Design the front and back board of a piano bench's base. It ties two legs together and hides the lifting gear. Measure from the middle of its top inner edge, which is level with the leg tops.

- The legs' faces stand 468 mm apart. Each offers a landing from the apron's inner face to 22 mm outward, its outer edge eased by 2 mm, and 85 mm down.
- Each leg's nut presses the leg against the apron's end with 2.8 kN.
- Steel tabs, 3 mm thick, lie on the inner face at both ends and take that force back through four screws each. Their holes are 182 and 203 mm from the middle, 21 and 47 mm down.
- Screws: 4.2 x 16 mm, pan head. They mustn't show outside.
- The gear to be hidden hangs just under 60 mm down.
- Satin black, indoor use, 40,000 a year.

This board is a strut between two legs, so its ends matter most. At 18 x 60 mm, 2.8 kN presses on the leg's side grain with 2.6 MPa, which beech bears. The 60 mm depth also just covers the gear, and 18 mm sets the board 4 mm back from the legs' outer faces, so small errors in thickness don't show.

Four screws share the 2.8 kN, 700 N each in shear. Each goes 13 mm into the wood. The 3 mm pilot holes are 14 mm deep and leave 4 mm outside, so nothing breaks through.

I take beech, with the grain lengthwise, cut square to 468 mm from planed strip. The holes are drilled in a jig, and the board is lacquered. The long edges are rounded to 1.5 mm, which helps the lacquer to hold there. The hole pattern is symmetrical, so one board serves front and back.

The model, in CadQuery:

```python
"""Long apron. The origin is the middle of its bottom inner edge, 60 mm below the brief's datum; z points up and the outer face looks to -y."""

import cadquery as cq

LENGTH = 560
RAIL_T = 28
OVERHANG = 6
LEG = 40
LEG_H = 403
APRON_T, APRON_H, EASE = 18, 60, 1.5
PAD_T = 2
INNER_X = LENGTH / 2 - RAIL_T
LEG_X = (LENGTH - LEG) / 2 - OVERHANG
BASE_Z = PAD_T + LEG_H
APRON_Z = BASE_Z - APRON_H
LONG_APRON = 2 * LEG_X - LEG
LOWER_Z = APRON_Z + 26
PILOT_D = 3
PILOT_DEPTH = 14
TAB_SCREWS = [(x, z) for x in (-13, 13) for z in (49, 70)]
LONG_APRON_PILOTS = [(side * (INNER_X - z), LOWER_Z - APRON_Z + x) for side in (1, -1) for x, z in TAB_SCREWS]
length = LONG_APRON
pilots = LONG_APRON_PILOTS

board = (
    cq.Workplane("XY")
    .box(length, APRON_T, APRON_H, centered=(True, False, False))
    .translate((0, -APRON_T, 0))
    .edges("|X")
    .fillet(EASE)
)
pilot_holes = cq.Workplane("XZ").pushPoints(pilots).circle(PILOT_D / 2).extrude(PILOT_DEPTH)

result = board.cut(pilot_holes)
```
